Three laser beams measure how a wafer table moves and tilts, and each needs a corner prism that travels with the table. Seen from the laser, the beams pass through three corners of a 12 mm square, all but the upper left; from the middle of that square, the table's top is 22 mm below, the chuck is 23 mm above, and an upright holder behind, 66 mm wide, has M3 threads 17 mm to the left, right, top and bottom. The prisms come mounted, 8 mm across and 6 mm long, and are glued in; the table accelerates at 2 m/s² in a clean room at 20 ±1 °C, and 20 sets are built a year.

The three readings are compared to find small angles, so the prisms must not move against each other. I seat all three in one solid block, bored in one setting. It is milled from 6061-T6 and anodised.

The block is 43 mm square and 20 mm thick. That leaves 0.5 mm over the table and 1.5 mm under the chuck.

Each bore is 8.1 mm across, which gives the glue 0.05 mm all round, and neighbouring bores keep 12 - 8.1 = 3.9 mm of metal between them. They are 7 mm deep for prisms 6 mm long, so the glass sits 1 mm behind the front face and is less easily knocked.

Four M3 screws pass through from the front, with their heads sunk 5 mm so that nothing stands out towards the beams. The block weighs about 33 cm³ x 2.7 = 90 g, so acceleration loads the screws with only 0.09 x 2 = 0.2 N.

CAD program (FreeCAD, mm):

```python
"""Reflector body, lying on its back: the origin is the middle of the back face, and z points to the laser.
Seen from the laser, x runs to the right and y up."""

import FreeCAD as App
import Part
from FreeCAD import Vector

BOTH = (-1, 1)

METRIC = {3: (0.5, 3.4, 6.2, 5.5, 2.5), 4: (0.7, 4.5, 8.2, 7, 3), 5: (0.8, 5.5, 10, 8.5, 4),
          6: (1, 6.6, 11, 10, 5), 8: (1.25, 9, 14, 13, 6)}
GLUE = 0.1
BEAM_PITCH = 12
REFLECTOR_W, REFLECTOR_T, REFLECTOR_R, PRISM_D, PRISM_H = 43, 20, 10, 8, 6
REFLECTOR_HOLES = [Vector(x, y, REFLECTOR_T) for s in BOTH for x, y in ((s * 17, 0), (0, s * 17))]
RAYS = [(s * BEAM_PITCH / 2, t * BEAM_PITCH / 2) for s, t in ((1, 1), (1, -1), (-1, -1))]
PRISM_SEATS = [Vector(x, y, REFLECTOR_T) for x, y in RAYS]


def holes(body, mouths, d, depth):
    return body.cut([Part.makeCylinder(d / 2, depth, mouth - Vector(0, 0, depth)) for mouth in mouths])


def screw_holes(body, mouths, m, depth, head=0):
    """Clearance holes, counterbored so deep for the head."""
    body = holes(body, mouths, METRIC[m][1], depth)
    if head:
        body = holes(body, mouths, METRIC[m][2], head)
    return body


reflector = Part.makeBox(REFLECTOR_W, REFLECTOR_W, REFLECTOR_T,
                         Vector(-REFLECTOR_W / 2, -REFLECTOR_W / 2, 0))
corners = [e for e in reflector.Edges if e.BoundBox.ZLength > REFLECTOR_T / 2]
reflector = reflector.makeFillet(REFLECTOR_R, corners)
reflector = holes(reflector, PRISM_SEATS, PRISM_D + GLUE, PRISM_H + 1)
reflector = screw_holes(reflector, REFLECTOR_HOLES, 3, REFLECTOR_T, 5)

result = reflector
Part.show(result)
```
